Lid of a sealed electronics box under 2 m of pool water. Same axes throughout: x from the middle, y rearward, z up, in mm.

- Box rim at z 104, a T: inside half width 90 for y −31 to 21, 64 for y −100 to −31. A 3 mm cord lies 4.1 outside that edge.
- Screws of 2.9 mm at ±x, y: 20, 29.8; 58, 29.8; 95.5, 26.5; 98.8, −22; 74.3, −41.3; 72.8, −73; 68.4, −104.4; 22, −108.8.
- Pump axis at y −6. Motor face at z 102 under a 2 mm plate, 140 × 44, screwed at ±44, ±14 from the axis. Pilot 12 × 6; 6 mm shaft with two 16 × 7 seals. Four M3 pan heads, 5.6 wide and 2.4 high, hold the motor and stand on the plate's top, on a 25 mm circle round the axis.
- Pump duct at z 124, four screws on radius 46, at 45°.
- M12 sockets at ±49, −40.5; 3 mm electrodes with O-rings 3 × 1.5 at ±80, −22.
- 7 W of motor heat; 0.5 bar proof; 30,000 a year.

Half a bar on the 20,700 mm² or so inside the cord is 1,035 N, so stiffness leads. The plate is 3 mm with ribs 7.5 mm high on top, and a beam 4 mm high follows the cord from screw to screw to keep the squeeze even. A short lip inside the rim centres the cover.

PC-ABS V0, injection moulded, gives all bosses in one piece and suits a box with live electronics.

The motor's pilot reaches z = 108, above the plate's top at 107. So the middle rises by 3 mm as a drum, and the seals start at z = 110, clear of it. Underneath, the drum is hollow round the pilot bore, 32 mm wide and 3 mm deep, which clears the motor's 2.4 mm screw heads by 0.6 mm and lets the motor plate lie flat. One mould pin forms pilot bore and seal seat, which keeps the lips concentric with the shaft.

Four posts carry the duct at z = 124. The bosses for the motor plate are blind, so those screws make no leak. The electrodes pass through small raised seats with O-ring recesses. The motor plate lies flat on the underside, and the pumped water above carries its heat away.

The model, in CadQuery:

```python
"""Box cover."""

import math
import cadquery as cq

DRAFT = 1.0
RIB_DRAFT = 0.6
SIDES = (1, -1)
PUMP_Y = -6
BOX_X, BOX_STEM_X, BOX_REAR, BOX_WAIST, BOX_FRONT = 90, 64, 21, -31, -100  # inside, at the rim
BOX_RIM = 104
BOX_WALL = 3
BOX_TOP = BOX_RIM + BOX_WALL
BOX_RIB_T, BOX_RIB_H, COVER_BEAM_H = 1.7, 7.5, 4  # the cover bears 0.5 bar
CORD_OUT = 4.1
BOX_SCREW_OUT = 8.8
FLANGE_OUT = 12.6
BOX_SCREW_SEATS = (((20, BOX_REAR), 90), ((58, BOX_REAR), 90), ((BOX_X - 0.7, BOX_REAR - 0.7), 45), ((BOX_X, -22), 0), ((BOX_STEM_X + 4.1, BOX_WAIST - 4.1), -45),
                   ((BOX_STEM_X, -73), 0), ((BOX_STEM_X - 1.8, BOX_FRONT + 1.8), -45), ((22, BOX_FRONT), -90))  # on the right rim, and the way outward; 49 apart at most
SEAL_D = 16
SEAL_W = 7
SEALS = 2
PILOT_D = 12
PILOT_LENGTH = 6
PILOT_PLAY = 0.06
DRUM_D = 32
DRUM_H = 3
PUMP_SEAL_Z = BOX_TOP + DRUM_H
PUMP_PLATE_SCREWS = [(side * 44, end * 14) for side in SIDES for end in SIDES]  # from the pump's axis
M12_X = 49
M12_Y = -40.5
ELECTRODE_X, ELECTRODE_Y, ELECTRODE_Z, RING_SEAT_D, RING_SEAT_H = 80, -22, BOX_TOP + 4, 5.4, 2  # seat of an O-ring 3 x 1.5
DUCT_Z = 124
DUCT_EAR_R = 46


def tan(degrees):
    return math.tan(math.radians(degrees))


def polar(radius, degrees):
    return radius * math.cos(math.radians(degrees)), radius * math.sin(math.radians(degrees))


def turned(corners, x=0, y=0):
    """A profile (r, z), revolved about the upright through x, y."""
    return cq.Workplane("XZ").polyline(corners).close().revolve(360, (0, 0, 0), (0, 1, 0)).translate((x, y, 0))


def post(d, z0, z1, x=0, y=0, draft=RIB_DRAFT):
    """A round boss or core pin: d at z0, growing by the draft toward z1."""
    return turned([(0, z0), (d / 2, z0), (d / 2 + abs(z1 - z0) * tan(draft), z1), (0, z1)], x, y)


def holes(d, z0, z1, points):
    """Straight round cutters at the points."""
    return cq.Workplane("XY", origin=(0, 0, z0)).pushPoints(points).circle(d / 2).extrude(z1 - z0)


def pilot(screw, mouth, end, x=0, y=0):
    """The cored hole of a thread-forming screw, 0.8 of its diameter, with a lead-in."""
    r, way = 0.4 * screw, math.copysign(1, end - mouth)
    return turned([(0, mouth - way * 0.2), (r + 0.6, mouth - way * 0.2), (r, mouth + way * 0.4), (r - abs(end - mouth) * tan(0.5), end), (0, end)], x, y)


def rib(x0, y0, x1, y1, thickness, crest, root):
    """A straight rib: its thickness at the height crest, growing by the draft toward root."""
    length, grow = math.hypot(x1 - x0, y1 - y0), abs(root - crest) * tan(RIB_DRAFT)
    return (
        cq.Workplane("XY")
        .rect(length + 2 * grow, thickness + 2 * grow)
        .extrude(crest - root, taper=RIB_DRAFT)
        .rotate((0, 0, 0), (0, 0, 1), math.degrees(math.atan2(y1 - y0, x1 - x0)))
        .translate(((x0 + x1) / 2, (y0 + y1) / 2, root))
    )


def box_plan(grow, z):
    """The T of the box at the height z, grown from the inside of its rim."""
    stem, side = BOX_STEM_X + grow, BOX_X + grow
    front, waist, rear = BOX_FRONT - grow, BOX_WAIST - grow, BOX_REAR + grow
    outer, inner, back = 6 + grow, 14 - grow, 2.4 + grow  # corner radii
    return (
        cq.Workplane("XY", origin=(0, 0, z))
        .moveTo(-stem + outer, front)
        .lineTo(stem - outer, front).tangentArcPoint((outer, outer))
        .lineTo(stem, waist - inner).tangentArcPoint((inner, inner))
        .lineTo(side - outer, waist).tangentArcPoint((outer, outer))
        .lineTo(side, rear - back).tangentArcPoint((-back, back))
        .lineTo(-side + back, rear).tangentArcPoint((-back, -back))
        .lineTo(-side, waist + outer).tangentArcPoint((outer, -outer))
        .lineTo(-stem - inner, waist).tangentArcPoint((inner, -inner))
        .lineTo(-stem, front + outer).tangentArcPoint((outer, -outer))
        .close()
        .val()
    )


def box_layer(grow, z0, z1, draft=RIB_DRAFT):
    plans = [box_plan(grow, z0), box_plan(grow - abs(z1 - z0) * tan(draft), z1)]
    return cq.Workplane(obj=cq.Solid.makeLoft(plans, True))


def seal_seat(floor, pilot_mouth, x=0, y=0):
    """The bore of the motor's pilot, a straight land for each seal, the inner one 0.1 tighter, and a lead-in."""
    r, bore, step, mouth = SEAL_D / 2, (PILOT_D + PILOT_PLAY) / 2, floor + SEAL_W, floor + SEALS * SEAL_W + 0.2
    return turned([(0, pilot_mouth - 1), (bore, pilot_mouth - 1), (bore, pilot_mouth + PILOT_LENGTH / 2), (bore + 0.1, floor), (r - 0.05, floor), (r - 0.05, step - 2), (r, step + 1),
                   (r, mouth - 0.7), (r + 0.5, mouth + 0.1), (0, mouth + 0.1)], x, y)


def box_screws(out=BOX_SCREW_OUT):
    return [(side * (x + polar(out, angle)[0]), y + polar(out, angle)[1]) for side in SIDES for (x, y), angle in BOX_SCREW_SEATS]


def duct_ears():
    return [(x, PUMP_Y + y) for x, y in (polar(DUCT_EAR_R, angle) for angle in range(45, 360, 90))]


plate, bore = [(x, PUMP_Y + y) for x, y in PUMP_PLATE_SCREWS], (PILOT_D + PILOT_PLAY) / 2
electrodes = [(side * ELECTRODE_X, ELECTRODE_Y) for side in SIDES]
ribs = [(-BOX_STEM_X - CORD_OUT, -66, BOX_STEM_X + CORD_OUT, -66)]
ribs += [ends for side in SIDES for ends in ((side * 9.5, PUMP_Y, side * (BOX_X + CORD_OUT), PUMP_Y), (side * 24, -88, side * 24, BOX_REAR + CORD_OUT))]

beam = box_layer(CORD_OUT + 1.1, BOX_TOP - 1, BOX_TOP + COVER_BEAM_H).cut(
    box_layer(CORD_OUT - 1.1, BOX_TOP - 2, BOX_TOP + COVER_BEAM_H + 1, -RIB_DRAFT))  # a beam over the cord, from screw to screw
lip = box_layer(-0.3, BOX_RIM, BOX_RIM - 2.5, 4).cut(box_layer(-2, BOX_RIM + 1, BOX_RIM - 4, -DRAFT))

cover = box_layer(FLANGE_OUT, BOX_RIM, BOX_TOP).union(beam).union(lip)
cover = cover.union(post(DRUM_D + 2 * BOX_WALL, PUMP_SEAL_Z, BOX_TOP - 1, 0, PUMP_Y))
cover = cover.union(post(SEAL_D + 5, PUMP_SEAL_Z + SEALS * SEAL_W + 0.2, BOX_TOP - 1, 0, PUMP_Y))
for x, y in duct_ears():
    cover = cover.union(post(6.6, DUCT_Z, BOX_TOP - 1, x, y))
for x, y in plate:
    cover = cover.union(post(6.6, BOX_RIM + 10.5, BOX_TOP - 1, x, y))
for x, y in electrodes:
    cover = cover.union(post(RING_SEAT_D + 4, ELECTRODE_Z, BOX_TOP - 1, x, y))
for ends in ribs:
    cover = cover.union(rib(*ends, BOX_RIB_T, BOX_TOP + BOX_RIB_H, BOX_TOP - 1))

cover = cover.cut(seal_seat(PUMP_SEAL_Z, BOX_RIM, 0, PUMP_Y))
cover = cover.cut(post(DRUM_D, BOX_RIM + DRUM_H, BOX_RIM - 1, 0, PUMP_Y).cut(post(2 * bore + 4.6, BOX_RIM - 2, BOX_RIM + DRUM_H + 1, 0, PUMP_Y)))
cover = cover.cut(holes(3.2, BOX_RIM - 1, BOX_TOP + 1, box_screws()))
for x, y in duct_ears():
    cover = cover.cut(pilot(2.9, DUCT_Z, BOX_TOP + 0.5, x, y))
for x, y in plate:
    cover = cover.cut(pilot(2.9, BOX_RIM, BOX_RIM + 8.5, x, y))
cover = cover.cut(holes(12.2, BOX_RIM - 1, BOX_TOP + 1, [(side * M12_X, M12_Y) for side in SIDES]))
cover = cover.cut(holes(3, BOX_RIM - 1, ELECTRODE_Z, electrodes))
for x, y in electrodes:
    cover = cover.cut(post(RING_SEAT_D, ELECTRODE_Z - RING_SEAT_H, ELECTRODE_Z + 1, x, y))

result = cover
```
